- Right wall and fork leg of a robotic unicycle's body; two a year, used indoors.
- Heights are from the floor; F and R are forward and rearward of the upright centre line.
- Inner face 52 mm from the wheel's mid-plane. The crank turns from 70 mm, with an 11 mm housing flange between.
- Axle at 167: housing pilot 36, four M3 on a 43 circle at 45°. The axle, 17.8 across here, must leave forward.
- Hip bracket at 602: pilot 24, M4 34 above and below, 22 F and R.
- Cross pieces, tray and panels: M4 at 36 F and R, heights 342, 364, 470, 584, 612, 729, 801, 818, 844, 871, 891; flush M4 on the line at 470 and 584.
- 3 mm dowels: 27 R at 470 and 584; 26 F and R at 891.
- Setting rod, 4 mm, at 203; lead clip, M4, 36 R at 628.
- Leads pass through between 700 and 825.
- Knock: 75 N sideways at the axle.

Everything here is a hole or an edge square to one face, so the frame is a flat plate, milled from 6061-T6. The housing flange leaves 7 mm before the crank; I take 5.

The plate is 84 mm wide, which puts 6 mm between the screw rows and the edges, and ends in a 42 mm radius round the axle. An 18 mm slot runs forward from the axle's centre and lets the 17.8 mm axle out once the housing is off.

Four windows, 60 mm wide with 8 mm corners, save weight; the top one, from 676 to 830, passes the leads. Between 418 and 676 the plate stays whole, as the hip bracket sits there.

Beside a window two legs of 12 × 5 mm remain. At height 324 the knock gives 75 × 157 / 100 = 118 MPa, before corner effects, against a yield of 240.

The dowel holes are reamed to 3.02, so that the frame slides on over pins already fixed in the cross pieces.

The model, in build123d:

```python
"""Right frame."""

import math
from build123d import *

WHEEL_R = 167
AXLE_Z = WHEEL_R
HIP_Z = AXLE_Z + 435
TOP_Z = 896  # upper face of the body
CLEAR = {3: 3.4, 4: 4.5, 5: 5.5, 6: 6.6, 8: 9.0}
DOWEL_D = 3
DOWEL_SLIP = 0.02
LEAD_IN = 0.4
FRAME_T = 5
FRAME_W = 84
RAIL_Y = 36  # the two rows of screws in a side frame
WINDOW_W, WINDOW_R = 60, 8
WINDOWS = [(213, 257), (280, 332), (358, 418), (676, 830)]
TRAY_BAR_Z, DRIVER_BAR_Z, POWER_BAR_Z = 342, 612, (729, 801)
DECK_Z = (470, 584)
TOP_T = 10
TOP_DOWEL_Y, DECK_DOWEL_Y = 26, 9  # from the middle of the top plate and of a deck
TOP_PANEL_SCREWS, SWITCH_PANEL_SCREWS = [871], [818, 844]
TRAY_SCREW_Z = 364
FRAME_SCREW_Z = [TRAY_BAR_Z, TRAY_SCREW_Z, *DECK_Z, DRIVER_BAR_Z, *POWER_BAR_Z, *SWITCH_PANEL_SCREWS, *TOP_PANEL_SCREWS, TOP_Z - TOP_T / 2]
DROPOUT = 18  # the slot by which the axle leaves the fork forward
HOUSING_PILOT = 36
HOUSING_PCD = 43
HOME_R, HOME_D = 36, 4  # a rod through crank and fork holds the crank straight up while the encoders are zeroed
BRACKET_PILOT = 24
BRACKET_HOLES = [(34, 0), (0, 22), (-34, 0), (0, -22)]
CLIP_Z = 628
DOWN = (Align.CENTER, Align.CENTER, Align.MAX)


def polar(r, angle):
    return r * math.cos(math.radians(angle)), r * math.sin(math.radians(angle))


def bolt_circle(d, count, start=0):
    return [polar(d / 2, start + 360 * k / count) for k in range(count)]


def on(z, points):
    return Locations(*[(x, y, z) for x, y in points])


def bore(d, depth):
    Cylinder(d / 2, depth, align=DOWN, mode=Mode.SUBTRACT)


def lead_in(d):
    Cone(d / 2 - LEAD_IN, d / 2 + LEAD_IN, 2 * LEAD_IN, align=DOWN, mode=Mode.SUBTRACT)


def side_frame_outline(ahead):
    """x is the height above the floor; the front lies toward +y on the left frame (ahead = 1) and toward -y on the right."""
    with BuildSketch() as outline:
        with Locations((AXLE_Z, 0)):
            Circle(FRAME_W / 2)
            Rectangle(TOP_Z - AXLE_Z, FRAME_W, align=(Align.MIN, Align.CENTER))
        fillet(outline.vertices().group_by(Axis.X)[-1], 2)
        with Locations((AXLE_Z, ahead * FRAME_W / 2)):
            Rectangle(DROPOUT, FRAME_W, mode=Mode.SUBTRACT)
        fillet([v for v in outline.vertices() if abs(abs(v.X - AXLE_Z) - DROPOUT / 2) < 1e-6 and abs(v.Y) > 1], 3)
        for low, high in WINDOWS:
            with Locations(((low + high) / 2, 0)):
                RectangleRounded(high - low, WINDOW_W, WINDOW_R, mode=Mode.SUBTRACT)
    return outline.sketch


FRAME_HOLES = [(z, y) for z in FRAME_SCREW_Z for y in (-RAIL_Y, RAIL_Y)]
FRAME_HOUSING_HOLES = [(AXLE_Z + x, y) for x, y in bolt_circle(HOUSING_PCD, 4, 45)]
FRAME_SUNK_HOLES = [(z, 0) for z in DECK_Z]
FRAME_HOME_HOLE = (AXLE_Z + HOME_R, 0)
SINK_D = 9.2  # ISO 10642 M4
TOP_DOWELS = [(TOP_Z - TOP_T / 2, s * TOP_DOWEL_Y) for s in (-1, 1)]
DECK_DOWELS = [(z, DECK_DOWEL_Y - RAIL_Y) for z in DECK_Z]


def countersink():
    Cone(0, SINK_D / 2, SINK_D / 2, align=DOWN, mode=Mode.SUBTRACT)


def frame_dowels(ahead):
    return [(z, ahead * y) for z, y in DECK_DOWELS + TOP_DOWELS]


def frame_threads(ahead):
    """By size: for the axle housing, and for hip bracket and lead clip."""
    return {3: FRAME_HOUSING_HOLES, 4: [(HIP_Z + x, y) for x, y in BRACKET_HOLES] + [(CLIP_Z, -ahead * RAIL_Y)]}


ahead = -1

with BuildPart() as frame:
    extrude(side_frame_outline(ahead), FRAME_T)
    with on(FRAME_T, FRAME_HOLES + FRAME_SUNK_HOLES):
        bore(CLEAR[4], FRAME_T)
    with on(FRAME_T, FRAME_SUNK_HOLES):
        countersink()
    with on(FRAME_T, frame_dowels(ahead)):
        bore(DOWEL_D + DOWEL_SLIP, FRAME_T)
    with on(FRAME_T, [FRAME_HOME_HOLE]):
        bore(HOME_D, FRAME_T)
    for m, points in frame_threads(ahead).items():
        with on(FRAME_T, points):
            bore(m, FRAME_T)
    for z, d in ((AXLE_Z, HOUSING_PILOT), (HIP_Z, BRACKET_PILOT)):
        with on(FRAME_T, [(z, 0)]):
            bore(d, FRAME_T)
            lead_in(d)

result = frame.part
```
